In a clean-gas valve this ring closes the gas chamber round a moving stem, and it must come out for service and seal again without a gasket; 5,000 are made a year. Heights are from the floor of the body's recess, which is 21.6 mm wide with a 0.2 mm corner radius; inside it a cone at 30° to that floor falls from 18.1 mm wide to a 14.5 mm chamber, and from above a bonnet with a 13 mm bore presses at +2.1 mm with 16 kN. A bellows of 11.4 by 7.6 mm, with two plies of 0.06 mm, is welded on at −1.9 mm; a bronze guide of 8.03 mm outside and 7 mm length is pressed in from above for the 5.92 mm stem, whose 7.2 mm core must stop at −2.9 mm with up to 350 N.

The seal has to be part of the ring, so I turn a bead of 1 mm radius under its flange. It meets the cone on a 16.5 mm circle, where 16 kN gives about 310 N per millimetre of seal and also centres the ring. The flange starts 0.1 mm above the recess floor, and its lower edge is chamfered 0.3 mm to clear the corner radius, so only the bead bears.

The bellows is very thin, so its weld lip is 0.3 mm thick, with a groove behind it that keeps heat from draining into the ring. A 7.5 mm cuff centres the bellows. The cuff's end is also the stem's stop: 350 N on 10.5 mm² is 33 MPa.

The 12.95 mm hub locates the bonnet and holds the guide. The ring is 316L bar, turned with hub, flange and guide bore in one chucking, then bead and lip in a collet.

The model, in build123d:

```python
"""Weld ring. Heights are from the crest of its bead, 0.6 mm below the floor of the body's recess."""

from build123d import *

EDGE = 0.3  # broken edges
FOOT_D = 10
LIP_T = 0.3
CUFF_D = 7.5
CUFF_L = 1
RING_D, RING_T, RING_BORE, RING_LIP_AT = 21.5, 2.7, 6.2, -1.3
RING_BEAD_D, RING_BEAD_R, RING_BEAD_H = 15.5, 1, 0.7
HUB_D, HUB_AT = 12.95, 7.7
BUSH_D = 8
BUSH_L = 7
BELLOWS_OD = 11.4


def half_section(*corners, mode=Mode.ADD):
    """Half the section of a turned piece, from (diameter, height) pairs."""
    return Polygon(*[(d / 2, z) for d, z in corners], align=None, mode=mode)


def groove(d, z, width):
    """Takes a groove of root diameter d out of a half section, from z upward."""
    with Locations((d / 2, z)):
        Rectangle(d, width, align=Align.MIN, mode=Mode.SUBTRACT)


def rims(*places):
    """The round edges at these (diameter, height) pairs."""
    return [e for e in edges().filter_by(GeomType.CIRCLE) for d, z in places
            if abs(2 * e.radius - d) < 0.001 and abs(e.arc_center.Z - z) < 0.001]


with BuildPart() as ring:
    with BuildSketch(Plane.XZ):
        half_section((RING_BORE, RING_LIP_AT - CUFF_L), (CUFF_D, RING_LIP_AT - CUFF_L), (CUFF_D, RING_LIP_AT),
                     (BELLOWS_OD, RING_LIP_AT), (BELLOWS_OD, 0), (RING_BEAD_D, 0), (RING_BEAD_D, RING_BEAD_H),
                     (RING_D, RING_BEAD_H), (RING_D, RING_T), (HUB_D, RING_T), (HUB_D, HUB_AT), (RING_BORE, HUB_AT))
        with Locations((RING_BEAD_D / 2, RING_BEAD_R)):
            Circle(RING_BEAD_R)  # bead, proud of the flange: it seals and centres itself in the body's cone
        groove(FOOT_D, RING_LIP_AT + LIP_T, -RING_LIP_AT - LIP_T)
    revolve(axis=Axis.Z)
    with Locations((0, 0, HUB_AT)):
        Hole(BUSH_D / 2, BUSH_L)
    chamfer(rims((HUB_D, HUB_AT), (BUSH_D, HUB_AT)), EDGE)
    chamfer(rims((RING_D, RING_BEAD_H)), EDGE)  # clears the round corner of the body's recess, so that only the bead bears

result = ring.part
```
